This is the right flank of a desk robot's torso, 136 mm high. Zero is the collar's lower rim on the vertical axis.

Outside, it continues the torso: flat at 46 mm out, tapering below 39 mm high to a collar of Ø63 x 11 mm. Front and rear housings end 41 mm out and leave 40 mm between them. Their edges, 24 mm before and behind the axis, have a 3.9 mm hole at 52 mm high, a 3.9 x 5 mm upright slot at 112 and an M3 pilot at 77. The rear one also takes a door's M3 pivot screw at 40 mm.

The collar surrounds a Ø56 x 11 mm disc with a radial M3 pilot at half height. An ear on the disc, 10 mm wide, rises at 45° from radius 26.8 mm at 12.5 mm high, with a pilot square to its face, 38 mm out. The neck's deck has its underside at 126 mm, its edge 40.8 mm out and a pilot at 131. Keep the inside free for leads. We make 50 a year.

Two jobs meet here: a flat cover over the housings' edges, and the piece of taper and collar that fills the gap between them. The cover is 5 mm thick. The filling piece is 39.6 mm wide, 0.2 mm clear of each housing, and hollowed at 45° so that the disc's ear lies against it and the leads have room.

Four pegs of Ø3.6 x 3 mm place the panel before any screw is in. Six countersunk M3 holes follow the neighbours: two at the housings, one for the door's pivot, one radial in the collar, one slanted into the ear and one at the deck. The last is sunk so that its head bears on 3 mm of wall. A small ledge reaches 1.8 mm under the deck's edge and carries it while it is being screwed, and a lip 1.5 mm thick rests on the disc.

It is a PETG print laid on its flat outside. The shallow taper and the collar hang over the bed, so they need close supports.

CAD program (CadQuery, mm):

```python
"""Right panel."""

import math
import cadquery as cq

SLIP = 0.2
M3_CLEAR = 3.4
M3_SINK = 6.8
M3_BORE = 7.2
DISC_D = 56
TORSO_W, TORSO_H, TORSO_CROWN, TORSO_EDGE = 92, 136, 32, 6
COLLAR_D, COLLAR_H, COLLAR_SCREW_Z = 63, 11, 5.5
COLLAR_CREASE = (36, 56)  # the torso's corners run out between these angles
TORSO_ROWS = [(15, 36, 31.8, 24.5, 26.5, 20), (20, 41.5, 32, 30, 28.6, 14), (25, 44.5, 32, 36.5, 28.8, 10),
              (30, 45.6, 32, 42.5, 28.2, 8), (35, 45.9, 32, 45.3, 27.9, 7), (39, TORSO_W / 2, TORSO_CROWN, TORSO_W / 2, 27.8, 6.5)]
PANEL_X, PANEL_Y = 41, 20  # where the side panels meet the housings
ROOM_LEDGE, LEDGE_H, DECK_LEDGE = 27, 1.5, (2, 3)
TOP_SCREW_Z = 131
SIDE_SCREW_Y = 24
SIDE_SCREW_Z = 77
TAPER_SCREW_Z = 20
TAPER_SCREW_X = 42
SHOULDER_SCREW_X = PANEL_X + 3  # the head seats in 3 mm of wall
PEG_D = 3.6
PEG_L = 3
PEG_Z = (52, 112)
HINGE_Z = 40
DECK_T = 10
SIDES = (-1, 1)


def seat(point, out):
    """Where a screw's head bears; z points out of the work."""
    return cq.Plane(origin=point, normal=out).location


def block(xs, ys, zs):
    size = [abs(b - a) for a, b in (xs, ys, zs)]
    return cq.Workplane(origin=(min(xs), min(ys), min(zs))).box(*size, centered=False)


def span(width):
    return -width / 2, width / 2


def countersink(depth, clear=M3_CLEAR, sink=M3_SINK, above=4):
    profile = [(0, -depth), (clear / 2, -depth), (clear / 2, -(sink - clear) / 2), (sink / 2, 0), (sink / 2, above), (0, above)]
    return cq.Workplane("XZ").polyline(profile).close().revolve(360, (0, 0), (0, 1)).val()


PROUD = 0.5  # the side screws stand a little out of their countersinks
COLLAR_SEAT = seat((COLLAR_D / 2, 0, COLLAR_SCREW_Z), (1, 0, 0))
SHOULDER_SEAT = seat((SHOULDER_SCREW_X, 0, TOP_SCREW_Z), (1, 0, 0))
SIDE_SEATS = [seat((TORSO_W / 2 + PROUD, y * SIDE_SCREW_Y, SIDE_SCREW_Z), (1, 0, 0)) for y in SIDES]
HINGE_SEAT = seat((TORSO_W / 2 + PROUD, SIDE_SCREW_Y, HINGE_Z), (1, 0, 0))
TAPER_SEAT = seat((TAPER_SCREW_X, 0, TAPER_SCREW_Z), (1, 0, -1))


def torso_section(z, a, b, x, y, corner):
    outline = cq.Workplane(origin=(0, 0, z)).moveTo(-x, -y).threePointArc((0, -b), (x, -y))
    outline = outline.lineTo(x, y) if a == x else outline.threePointArc((a, 0), (x, y))
    outline = outline.threePointArc((0, b), (-x, y))
    outline = outline.lineTo(-x, -y) if a == x else outline.threePointArc((-a, 0), (-x, -y))
    face = cq.Face.makeFromWires(outline.close().val())
    return face.fillet2D(corner, face.Vertices())


def torso_skin():
    """The whole torso: a round collar, a taper lofted from it, and a crowned box with a rounded top."""
    on = lambda degrees: cq.Vector(COLLAR_D / 2 * math.cos(math.radians(degrees)), COLLAR_D / 2 * math.sin(math.radians(degrees)), COLLAR_H)
    first, last = COLLAR_CREASE
    marks = [-first, first, last, 180 - last, 180 - first, 180 + first, 180 + last, 360 - last, 360 - first]
    rings = [cq.Wire.assembleEdges([cq.Edge.makeThreePointArc(on(a), on((a + b) / 2), on(b)) for a, b in zip(marks, marks[1:])])]
    sections = [torso_section(*row) for row in TORSO_ROWS]
    for section in sections:
        ring = []
        for e in sorted(section.Edges(), key=lambda e: (math.atan2(e.positionAt(0.5).y, e.positionAt(0.5).x) + 0.1) % math.tau):
            middle = e.positionAt(0.5)
            p, q = sorted((e.startPoint(), e.endPoint()), key=lambda end: middle.cross(end).z)
            ring.append(cq.Edge.makeSpline([p, middle, q]) if e.geomType() == "LINE" else cq.Edge.makeThreePointArc(p, middle, q))
        rings.append(cq.Wire.assembleEdges(ring))

    chest = (
        cq.Workplane(obj=cq.Solid.extrudeLinear(sections[-1].outerWire(), [], cq.Vector(0, 0, TORSO_H - TORSO_ROWS[-1][0])))
        .faces(">Z").edges().fillet(TORSO_EDGE)
    )
    collar = cq.Solid.extrudeLinear(rings[0], [], cq.Vector(0, 0, -COLLAR_H))
    disc_r = DISC_D / 2 + SLIP
    disc = (
        cq.Workplane("XZ")
        .polyline([(0, 0), (disc_r + 0.5, 0), (disc_r, 0.5), (disc_r, COLLAR_H), (0, COLLAR_H)]).close()
        .revolve(360, (0, 0), (0, 1))
    )
    return cq.Workplane(obj=cq.Solid.makeLoft(rings)).union(cq.Workplane(obj=collar)).union(chest).cut(disc)


def side_panel():
    """The panel on +x, with its piece of the taper and the collar."""
    ledge_z = COLLAR_H + LEDGE_H
    room = (
        cq.Workplane("XZ")
        .polyline([(0, 0), (ROOM_LEDGE, 0), (ROOM_LEDGE, ledge_z), (ROOM_LEDGE + TORSO_H, ledge_z + TORSO_H), (0, ledge_z + TORSO_H)]).close()
        .revolve(360, (0, 0), (0, 1))
        .intersect(block(span(2 * PANEL_X), span(TORSO_W), (0, TORSO_H + 1)))
    )
    part = torso_skin().intersect(block((0, TORSO_W), span(TORSO_W), (-1, TORSO_H + 1)))
    for y in SIDES:
        part = part.cut(block((0, PANEL_X), (y * (PANEL_Y - SLIP), y * TORSO_W), (-1, TORSO_H + 1)))
    part = part.cut(room)
    part = part.union(block((PANEL_X - DECK_LEDGE[0], PANEL_X), span(PANEL_Y), (TORSO_H - DECK_T - DECK_LEDGE[1], TORSO_H - DECK_T)))  # ledge for the neck

    pegs = (
        cq.Workplane("YZ", origin=(PANEL_X - PEG_L, 0, 0))
        .pushPoints([(y * SIDE_SCREW_Y, z) for y in SIDES for z in PEG_Z])
        .circle(PEG_D / 2).extrude(PEG_L)
        .faces("<X").edges().chamfer(0.4)
    )
    part = part.union(pegs)

    screw = countersink(6)
    for place in [COLLAR_SEAT, TAPER_SEAT, SHOULDER_SEAT, *SIDE_SEATS, HINGE_SEAT]:
        part = part.cut(cq.Workplane(obj=screw.moved(place)))
    return part.cut(cq.Workplane("YZ", origin=(SHOULDER_SCREW_X, 0, TOP_SCREW_Z)).circle(M3_BORE / 2).extrude(3))


result = side_panel().mirror("YZ")
```
